- Ties the upper ends of two pool-cleaner tubes together, shuts the float sleeve below and carries the manifold above.
- Datum: z = 0 at the sleeve's upper edge, on the middle line between the tubes.
- Tubes: 32 mm outside, 28 mm bore, centres 25.5 mm either side, ends at z = 21 mm.
- Sleeve: 2 mm wall. Its outline is a 35 mm radius middle with a 20 mm radius end round each tube. A foam block inside ends 2.6 mm below the edge.
- Manifold: same outline, 2.2 mm wall, starts at z = 2.5 mm.
- A 100 N pull on the hose passes from manifold to tubes through this part.
- 57 l/min under suction; debris must find no step.
- Chlorine, sun; 20,000 a year.

Tubes, sleeve and manifold meet here and all are bonded, so the plate is moulded in ASA with a locating surface for each. A 2.5 mm flange stands 0.6 mm proud of the outline, which hides small mismatches between sleeve and manifold. A 2.5 mm lip below drops into the sleeve and stays just clear of the foam.

Two sockets rise from the plate and take the tubes 21 mm deep. That gives about 2,100 mm² of cemented area per tube, so a 100 N pull shared by both is only 0.02 MPa. The bores taper slightly, from 0.25 mm of radial play at the entry to 0.05 mm at the end, so the tubes start easily and finish straight. A 1.5 mm shoulder with a 28 mm bore stops each tube and continues its inside without a step.

Outside, the sockets have a 17.7 mm radius and locate the manifold with 0.1 mm for cement.

CAD program (CadQuery, mm):

```python
"""Socket plate."""

from math import radians, tan
import cadquery as cq

DRAFT = 0.6
DEEP_DRAFT = 1
GLUE_GAP = 0.1
LEAD_IN = 0.5
TUBE_D, TUBE_WALL, TUBE_OFFSET = 32, 2, 25.5
TUBE_START, TUBE_LENGTH = 129, 355  # the ends in their sockets
TUBE_PLACES = [(-TUBE_OFFSET, 0), (TUBE_OFFSET, 0)]
SOCKET_R, BORE_R = TUBE_D / 2 + GLUE_GAP, TUBE_D / 2 - TUBE_WALL
SHOULDER_T = 1.5
SLEEVE_START, SLEEVE_LENGTH, SLEEVE_WALL = 399, 64, 2
SLEEVE_END_R = 20
SLEEVE_BULGE = 15  # the round middle's radius is this much larger than the ends'
SLEEVE_END = SLEEVE_START + SLEEVE_LENGTH
PLATE_T, PLATE_PROUD, PLATE_LIP = 2.5, 0.6, 2.5
MANIFOLD_WALL = 2.2


def slope(depth, draft=DRAFT):
    return depth * tan(radians(draft))


def turned(profile):
    """A body of revolution about z, from (radius, height) corners."""
    return cq.Workplane("XZ").polyline(profile).close().revolve(360, (0, 0, 0), (0, 1, 0))


def post(diameter, height):
    """A drafted round boss or pin, standing on the origin."""
    return cq.Solid.makeCone(diameter / 2, diameter / 2 - slope(height, DEEP_DRAFT), height)


def twin(at, radius):
    """The section round both tubes: a round middle, with a round end over each tube."""
    middle = radius + SLEEVE_BULGE
    x = (middle ** 2 - radius ** 2 + TUBE_OFFSET ** 2) / (2 * TUBE_OFFSET)
    y = (middle ** 2 - x ** 2) ** 0.5
    return (
        cq.Workplane("XY", origin=(0, 0, at))
        .moveTo(x, -y)
        .threePointArc((TUBE_OFFSET + radius, 0), (x, y))
        .threePointArc((0, middle), (-x, y))
        .threePointArc((-TUBE_OFFSET - radius, 0), (-x, -y))
        .threePointArc((0, -middle), (x, -y))
        .close()
        .val()
    )


def twin_body(start, start_r, end, end_r):
    return cq.Workplane(obj=cq.Solid.makeLoft([twin(start, start_r), twin(end, end_r)], True))


SOCKET_DEPTH = TUBE_START + TUBE_LENGTH - SLEEVE_END


def socket_bore():
    return turned([(0, -PLATE_LIP), (SOCKET_R + 0.5, -PLATE_LIP), (SOCKET_R + 0.15, 0), (SOCKET_R - 0.05, SOCKET_DEPTH), (BORE_R, SOCKET_DEPTH),
                   (BORE_R, SOCKET_DEPTH + SHOULDER_T), (0, SOCKET_DEPTH + SHOULDER_T)])


def make_socket_plate():
    """Shuts the float sleeve and carries the upper tube sockets."""
    socket, lip = SLEEVE_END_R - MANIFOLD_WALL - GLUE_GAP, SLEEVE_END_R - SLEEVE_WALL - GLUE_GAP
    boss = post(2 * socket, SOCKET_DEPTH + SHOULDER_T - PLATE_T)
    bosses = (
        cq.Workplane("XY", origin=(0, 0, PLATE_T))
        .pushPoints(TUBE_PLACES)
        .eachpoint(lambda loc: boss.moved(loc), True)
    )
    bore = socket_bore().val()
    bores = cq.Workplane("XY").pushPoints(TUBE_PLACES).eachpoint(lambda loc: bore.moved(loc), True)
    return (
        twin_body(0, SLEEVE_END_R + PLATE_PROUD, PLATE_T, SLEEVE_END_R + PLATE_PROUD - 0.1)
        .union(twin_body(-PLATE_LIP, lip - 0.2, 0, lip))
        .cut(twin_body(-PLATE_LIP, lip - 1.3, 0, lip - 1.8))
        .union(bosses)
        .faces(">Z").edges().chamfer(LEAD_IN)
        .cut(bores)
    )


result = make_socket_plate()
```
